Inside a robot's wheel gear, a short shaft runs in two ball bearings. A part is needed that holds their inner rings apart, so that one end screw can clamp everything on the shaft.
- Shaft: 10.01 mm ground journal.
- Bearings: 10 × 26 × 8 mm, 28.6 mm apart between their facing sides.
- The inner rings' faces reach out to about 15 mm diameter. Beyond that lie parts that stand still.
- The bore round it all is 26 mm.
- Clamping force: up to 3 kN.
- It turns with the shaft at about 800 rpm, in grease.
- Needed: 800 a year.

A plain sleeve does this. Its length, 28.6 mm, comes from the bearings, so the free choice is the wall. An outside diameter of 14 mm stays within the inner rings' faces and clear of everything that stands still. The 10.2 mm bore slips over the journal.

With 0.3 mm chamfers at all four edges, each end face keeps about 50 mm², so 3 kN presses with 60 MPa, which is little for steel. Free-cutting steel 11SMnPb30 turns quickly from bar. The ends are faced to length, since they decide how squarely the rings are clamped.

The part in build123d (millimetres):

```python
"""Planet spacer."""

from build123d import *

HUB_BEARING = (80, 100, 10)
PLANET_BEARING = (10, 26, 8)
HUB_BEARING_Z = (4, 22)
NIP = 0.4
STACK_END = HUB_BEARING_Z[1] + HUB_BEARING[2]
SPINDLE_END = STACK_END - NIP
PLANET_BEARING_Z = (-13, SPINDLE_END - PLANET_BEARING[2])


def outline(corners):
    """A polygon; a corner (x, y, r) is rounded."""
    with BuildSketch() as sketch:
        turn = sum(a[0] * b[1] - a[1] * b[0] for a, b in zip(corners, [*corners[1:], corners[0]]))
        Polygon(*[c[:2] for c in corners][::1 if turn > 0 else -1], align=None)
        for x, y, r in (c for c in corners if len(c) == 3 and c[2]):
            fillet(sketch.vertices().sort_by_distance((x, y, 0))[0], r)
    return sketch.sketch


def chamfered(corners):
    """A turned section's corners (diameter, z) or (diameter, z, chamfer), as points (radius, z)."""
    points, result = [Vector(c[0] / 2, c[1]) for c in corners], []
    for k, (corner, p) in enumerate(zip(corners, points)):
        ends = [p + (q - p).normalized() * corner[2] for q in (points[k - 1], points[(k + 1) % len(points)])] if len(corner) == 3 else [p]
        result += [(e.X, e.Y) for e in ends]
    return result


def turn(corners):
    revolve(Plane.XZ * outline(chamfered(corners)), Axis.Z)


def sleeve_section(bore, d, length, edge=0.3):
    return [(bore, 0, edge), (d, 0, edge), (d, length, edge), (bore, length, edge)]


PLANET_SPACER_SECTION = sleeve_section(PLANET_BEARING[0] + 0.2, 14, PLANET_BEARING_Z[1] - PLANET_BEARING_Z[0] - PLANET_BEARING[2])

with BuildPart() as spacer:
    turn(PLANET_SPACER_SECTION)

result = spacer.part
```
